The hub of a robot's lower arm is open on one side, where its joint screws are reached. Close it with something a fitter can take off.

The hub's flat rim runs from 336 to 380 mm diameter. It has six M6 threads on a 358 mm circle, the first 30° from the arm's long axis.

A 50 mm cable harness crosses the hub on the outside. It must be held exactly over the hub's centre, because that is the joint's axis and the harness bends least there. Its clip has one M5 screw, 35 mm to the side of the harness's centre line, square to the arm's long axis. Allow for a pull of 100 N on the clip.

The surroundings are dusty, with some splashes. Yearly need: 300.

A flat disc does both jobs. It is laser-cut from 3 mm S235, chamfered and powder-coated.

The diameter is 378 mm, so the edge stays 1 mm inside the rim and doesn't catch on anything. Six 6.6 mm holes on the 358 mm circle take the M6 screws. One M5 thread, 35 mm from the centre, puts the harness on the joint's axis.

The stiffness is sufficient. A 100 N pull near the centre, over the 336 mm opening, moves the plate by less than 0.3 mm even if its rim is free to tilt. The 3 mm thickness also gives the M5 thread almost four turns, so the clip needs no nut inside the hub. The outer edge has a 0.4 mm chamfer on both faces, since hands and cables touch it.

The model, in CadQuery:

```python
"""Shoulder cover."""

import cadquery as cq

EDGE_BREAK = 0.4  # on the open cut edges of castings and of plates too large for the tumbler
CLEAR = {3: 3.4, 4: 4.5, 5: 5.5, 6: 6.6, 8: 9, 10: 11, 12: 13.5, 16: 17.5, 20: 22}

HARNESS_D, COVER_T = 50, 3  # the harness has a bore of 42, which its ten leads fill to 52 %

HUB_R = 192
HUB_WALL = 24
CLIP_ASIDE = HARNESS_D / 2 + 10  # where the bundle lies, from the screw of a P-clip

result = (
    cq.Workplane("XY")
    .circle((2 * HUB_R - 6) / 2)
    .extrude(COVER_T)
    .faces("|Z")
    .edges()
    .chamfer(EDGE_BREAK)
    # holes
    .faces(">Z")
    .workplane(origin=(0, 0, COVER_T))
    .polarArray((2 * HUB_R - HUB_WALL - 2) / 2, 30, 360, 6)
    .hole(CLEAR[6])
    # harness clip
    .faces(">Z")
    .workplane(origin=(0, 0, COVER_T))
    .pushPoints([(0, -CLIP_ASIDE)])
    .hole(5)
)
```
